- Carries the pilot's camera on the front of a drone's spray tank.
- Datum: midway between the two fixing points on the tank's front; x across, y up along that face.
- Fixings: two M4 threads at (±38, 0), in brass inserts whose heads stand 1.5 mm proud. The moulded tank's spacing strays by 1 %.
- The camera weighs 110 g. It has two M3 threads in its back, at (±20, -44), and its housing reaches up to y = -11.
- The tank's front is flat down to about y = -31, and curves away below.
- Loads: 3 g landings.
- Spray, wash water, sun.
- 1,000 a year.

At 3 g the camera pulls with 0.11 x 9.81 x 3 = 3.2 N, so strength decides nothing here. A flat 1.5 mm plate of 5052-H32, laser cut, is enough and needs no bends.

The plate is 104 x 62 mm and lies mostly below its fixings. That hangs the camera low, and leaves the tank screws' heads clear above its housing. They can be undone with the camera in place.

The camera's own screws go in from behind, through 3.4 mm holes, before the plate is mounted. Their heads fit because the tank has curved away at that height.

The tank screws pass slots 8 mm long across and 5 mm high. One per cent of the 76 mm spacing is under 0.8 mm, well inside that. The corners have a 4 mm radius, and one long slot runs across the top.

The model, in CadQuery:

```python
"""Camera plate. The origin lies 28 mm above the brief's datum, so the fixings are at y = -28; z = 0 is the plate's back."""

import cadquery as cq

FLOAT_W = 5
FLOAT_L = 8
TRAY = 1.5
CAMERA_HOLES, CAMERA_SCREWS = [(-38, -28), (38, -28)], [(-20, -72), (20, -72)]

plate = (
    cq.Workplane("XY")
    .center(0, -50)
    .rect(104, 62)
    .extrude(TRAY)
    .edges("|Z")
    .fillet(4)
)

slots = (
    cq.Workplane("XY")
    .pushPoints([(0, -26)])
    .slot2D(56, 6)
    .pushPoints(CAMERA_HOLES)
    .slot2D(FLOAT_L, FLOAT_W)
    .pushPoints(CAMERA_SCREWS)
    .circle(1.7)
    .extrude(TRAY)
)

result = plate.cut(slots)
```
